Four legs join a spray drone's hub to its skids, and carry the generator, battery and tank between them. Each leans 19° from upright. The hub plate's level underside is 608 mm above the skid's axis. At the foot, a fitting has its seat 15 mm up the leg from that axis and an M4 cross bolt at 32 mm, in the plane of the lean. Clamps with 25 mm bores grip the leg at heights of 214, 350, 503 and 594 mm; the tip of an M4 screw places each, from one side and square to that plane. In flight the top clamp's screw holds 170 N of pull, and a landing pushes up with 440 N. It is rinsed daily; 400 a year.

The clamps fix the outside at 25 mm, so I use drawn aluminium tube, sawn, drilled in a jig and anodised. The wall is 1.2 mm. The 4 mm screw tip then bears on it with 170 / (4 × 1.2) = 35 MPa, and the landing's plain compression puts about 6 MPa on the section at the bolt.

The top is mitred at 19°, so that it bears flat on the hub plate and a landing doesn't load the top clamp's screw. Along its axis the leg is 608 / cos 19° − 15 = 628 mm long, and its square foot stands on the fitting's seat.

A 4.2 mm hole goes right through, 17 mm from the foot, for the bolt. Four 4.1 mm holes go through one wall only, at 211, 355, 517 and 613 mm. They set both the height and the angle of every clamp, so nothing has to be measured at assembly.

The part in CadQuery (millimetres):

```python
"""Leg. From its foot. The mitred top bears on the lower hub plate; in flight the locating screw of its socket, the top clamp, keeps the leg in."""

import math
import cadquery as cq

ARM_Z = 660
LOCATING_HOLE = 4.1  # in a tube, for the tip of the M4 screw that places and clocks a clamp
HUB_GAP = 50
LOWER_PLATE_T = 3  # the hub plate that the legs bear on
HUB_FLOOR = ARM_Z - HUB_GAP / 2
HUB_UNDER = HUB_FLOOR - LOWER_PLATE_T
SKID_Z = 24
LEG_D = 25
LEG_WALL = 1.2
LEG_LEAN = 19
LEG_FOOT = 15
TEE_BOLT_AT = 32
TEE_HOLE = 4.2
COLLAR_H = 16
SOCKET_H = 28
WING_Z, DECK_Z, DAMPER_Z = 230, 366, 535  # tops of the tank plates, the deck and the engine clamps


def sin(angle):
    return math.sin(math.radians(angle))


def cos(angle):
    return math.cos(math.radians(angle))


SOCKET_Z = HUB_UNDER - SOCKET_H / 2
LEG_L = (HUB_UNDER - SKID_Z) / cos(LEG_LEAN) - LEG_FOOT
LEG_BOLTS = [TEE_BOLT_AT - LEG_FOOT]
COLLAR_HEIGHTS = (DAMPER_Z - COLLAR_H / 2, DECK_Z + COLLAR_H / 2, WING_Z + COLLAR_H / 2)  # engine, deck, tank
LEG_LOCATORS = [(z - SKID_Z) / cos(LEG_LEAN) - LEG_FOOT for z in (SOCKET_Z, *COLLAR_HEIGHTS)]

tube = cq.Workplane("XY").circle(LEG_D / 2).circle(LEG_D / 2 - LEG_WALL).extrude(LEG_L + LEG_D)

bolt_holes = (
    cq.Workplane("YZ")
    .pushPoints([(0, z) for z in LEG_BOLTS])
    .circle(TEE_HOLE / 2)
    .extrude(LEG_D, both=True)
)

# through the -Y wall only
locating_holes = (
    cq.Workplane("XZ")
    .pushPoints([(0, z) for z in LEG_LOCATORS])
    .circle(LOCATING_HOLE / 2)
    .extrude(LEG_D)
)

mitre_plane = cq.Plane(
    origin=(0, 0, LEG_L),
    xDir=(cos(LEG_LEAN), 0, -sin(LEG_LEAN)),
    normal=(sin(LEG_LEAN), 0, cos(LEG_LEAN)),
)
mitre = cq.Workplane(mitre_plane).rect(3 * LEG_D, 3 * LEG_D).extrude(2 * LEG_D)

leg = tube.cut(bolt_holes).cut(locating_holes).cut(mitre)

result = leg
```
